An electric plunger centres a floating table by pushing a 19 mm roller into a V notch, whose flanks each stand at 45° to the travel, and this piece carries the roller and links it to plunger and guide. With the roller's axis as datum, and travel forward, the plunger's rod runs 63 mm to one side and ends in a lug, 32 mm wide and 12 mm thick with its middle 2 mm forward of the datum, that joins this piece 14 mm above the rod's axis; a guide carriage, 60 mm wide and 57 mm long (73.8 mm with its end caps), lies with its centre 82 mm to the other side and 25 mm back, its top at that same level, with four M4 threads 45 mm apart across and 35 mm along. The roller has an M8 stud and stands on the piece's upper face, the notch plate passes 11.4 mm above the carriage's top, and the plunger pushes with up to 900 N. We need 180 a year.

Height decides the form: everything except the roller must fit within 11.4 mm. A flat 8 mm plate leaves 3.4 mm under the notch plate. An M4 cap head is 4 mm high and would strike it, so the four carriage screws are countersunk.

The plate is an L in laser-cut S355. A 62 × 67.5 mm field covers the carriage, all but its rear end cap, and an arm 24 mm wide reaches out over the rod. The roller's M8 thread sits in that arm, between rod and carriage.

With the roller against the notch, 900 N at 63 mm bends the arm with 57 N m in its own plane. At the roller's hole, which lies 2 mm off the arm's middle, that gives about 87 MPa. The V's side thrust adds 900 N × 25 mm = 22 N m, so the carriage must resist some 80 N m of twist, which the rod is then spared.

Holes are drilled and tapped in a jig after the lug is welded on, so heat cannot shift them.

The model, in CadQuery:

```python
"""Lock shoe. It lies on its carriage, carries the roller, and reaches out over the plunger's rod.

The roller's axis stands at x = -232, y = -405; forward is -y, the rod lies toward -x, and z = 0 is the carriage's top.
"""

import cadquery as cq

SIDES = (-1, 1)
PASS = {3: 3.4, 4: 4.5, 5: 5.5, 6: 6.6, 8: 9, 10: 11, 12: 13.5, 16: 17.5}  # clearance holes


def grid(dx, dy, x=0, y=0):
    """Four points, dx and dy to each side of x, y."""
    return [(x + i * dx, y + j * dy) for i in SIDES for j in SIDES]


GUIDE_WIDE = dict(w=42, h=9.5, waist=39, screw=4, head=8, sink=4.5, top=16, gap=3.4, wide=60, body=59, flange=6, long=73.8, block=57, bx=35, by=45, thread=4, rows=(-11.5, 11.5))  # MGW15H
SIDE_LOCK_X = -295
NOTCH_AT = (-232, -405)
SIDE_ROLLER_Y = NOTCH_AT[1]
LOCK_RAIL_AT = (-150, -333)
LOCK_CARRIAGE_Y = -380
SHOE_T, SHOE_LUG_W, SHOE_LUG_T, SHOE_LUG_Y = 8, 32, 12, SIDE_ROLLER_Y - 2


def countersinks(body, d, points):
    """For ISO 10642 heads."""
    top = body.faces(">Z").workplane(origin=(0, 0, 0))
    return top.pushPoints(points).cskHole(PASS[d], 2 * 1.12 * d, 90)


SHOE_SCREWS = grid(GUIDE_WIDE["by"] / 2, GUIDE_WIDE["bx"] / 2, LOCK_RAIL_AT[0], LOCK_CARRIAGE_Y)

x0, (x1, x2) = SIDE_LOCK_X - SHOE_LUG_W / 2, (LOCK_RAIL_AT[0] + s * (GUIDE_WIDE["wide"] / 2 + 1) for s in SIDES)
y0, y1, y2 = SHOE_LUG_Y - SHOE_LUG_T, SHOE_LUG_Y + SHOE_LUG_T, LOCK_CARRIAGE_Y + GUIDE_WIDE["block"] / 2
shoe = (
    cq.Workplane("XY")
    .polyline([(x0, y0), (x2, y0), (x2, y2), (x1, y2), (x1, y1), (x0, y1)])
    .close()
    .extrude(SHOE_T)
    .edges("|Z and (not <X)")
    .fillet(5)
    .faces(">Z")
    .workplane(origin=(0, 0, 0))
    .pushPoints([NOTCH_AT])
    .hole(8)
)
shoe = countersinks(shoe, 4, SHOE_SCREWS)

result = shoe
```
